A small motor drives a toy's legs, and another its disc feeder, through reduction gears. This part is the first step after each motor, so 200,000 are needed a year.

- It turns freely on a fixed steel pin, 2 mm across, between stops 4.8 to 4.9 mm apart.
- It is driven by an 8-tooth pinion, 8.0 mm away, and turns at a third of its speed.
- It drives a 30-tooth wheel, 10.0 mm away, at three turns to one. That wheel is 2 mm wide and starts 0.4 mm beyond the plane in which the driven teeth end.
- All teeth are module 0.5 with a 20° pressure angle. The 8-tooth pinion has a profile shift of +0.3, the 30-tooth wheel of −0.3.
- The legs' motor turns at 7,000 rpm, the feeder's more slowly. When the drive's clutch slips, this part carries up to 4.5 mN m.
- It should run quietly with a little grease.

The ratios fix the teeth: 24 against the motor's 8, and 10 against the next wheel's 30. Both centre distances are the standard ones, so the shifts must cancel. The wheel gets −0.3 and the small pinion +0.3, which also thickens the roots of its ten teeth.

I mould wheel and pinion as one piece in acetal, which runs well on a steel pin. The load is light: 4.5 mN m at a radius of 2.5 mm is 1.8 N, or about 6 MPa at the root of a tooth loaded over 2 mm.

The wheel is 2 mm wide. The pinion is 2.6 mm long, enough to span the 0.4 mm gap and the whole next wheel with 0.2 mm left. Together they measure 4.6 mm, which leaves at least 0.2 mm between the stops. The bore is 2.1 mm, and almost 1 mm of wall remains under the pinion's teeth.

CAD program (build123d, mm):

```python
"""First gear."""

from math import acos, cos, degrees, pi, radians, sin, tan
from build123d import *

def polar(radius, angle, centre=(0, 0)):
    return centre[0] + radius * cos(radians(angle)), centre[1] + radius * sin(radians(angle))


GEAR_BORE = 2.1
MODULE, PRESSURE_ANGLE, SHIFT, BACKLASH = 0.5, 20, 0.3, 0.12
PINION_TEETH = 10
CLUSTER_TEETH = (24, 30, 36)
GEAR_W = 2
PINION_L = (2.6, 2.6, 5.6)


def gear(teeth, shift):
    """An involute gear's section, with a tooth on the x axis."""
    pitch = MODULE * teeth / 2
    base, root, tip = pitch * cos(radians(PRESSURE_ANGLE)), pitch + MODULE * (shift - 1.25), pitch + MODULE * (shift + 0.9)
    involute = lambda r: tan(a := acos(min(base / r, 1))) - a
    half = lambda r: degrees((MODULE * (pi / 2 + 2 * shift * tan(radians(PRESSURE_ANGLE))) - BACKLASH / 2) / (2 * pitch) + involute(pitch) - involute(r))
    foot, edges = max(base, root), []
    for k in range(teeth):
        at = lambda r, side, k=k: polar(r, 360 * k / teeth + side * half(r))
        for side in (-1, 1):
            edges.append(Edge.make_three_point_arc(at(foot, side), at((foot + tip) / 2, side), at(tip, side)))
            edges += [Edge.make_line(at(root, side), at(foot, side))] if foot > root else []
        edges += [Edge.make_line(at(tip, -1), at(tip, 1)), Edge.make_line(at(root, 1), at(root, -1, k + 1))]
    return Face(Wire(edges))


stage = 0

with BuildPart() as part:
    extrude(gear(CLUSTER_TEETH[stage], -SHIFT), GEAR_W, dir=(0, 0, -1))
    extrude(gear(PINION_TEETH, SHIFT), PINION_L[stage], dir=(0, 0, 1))
    Hole(GEAR_BORE / 2)

result = part.part
```
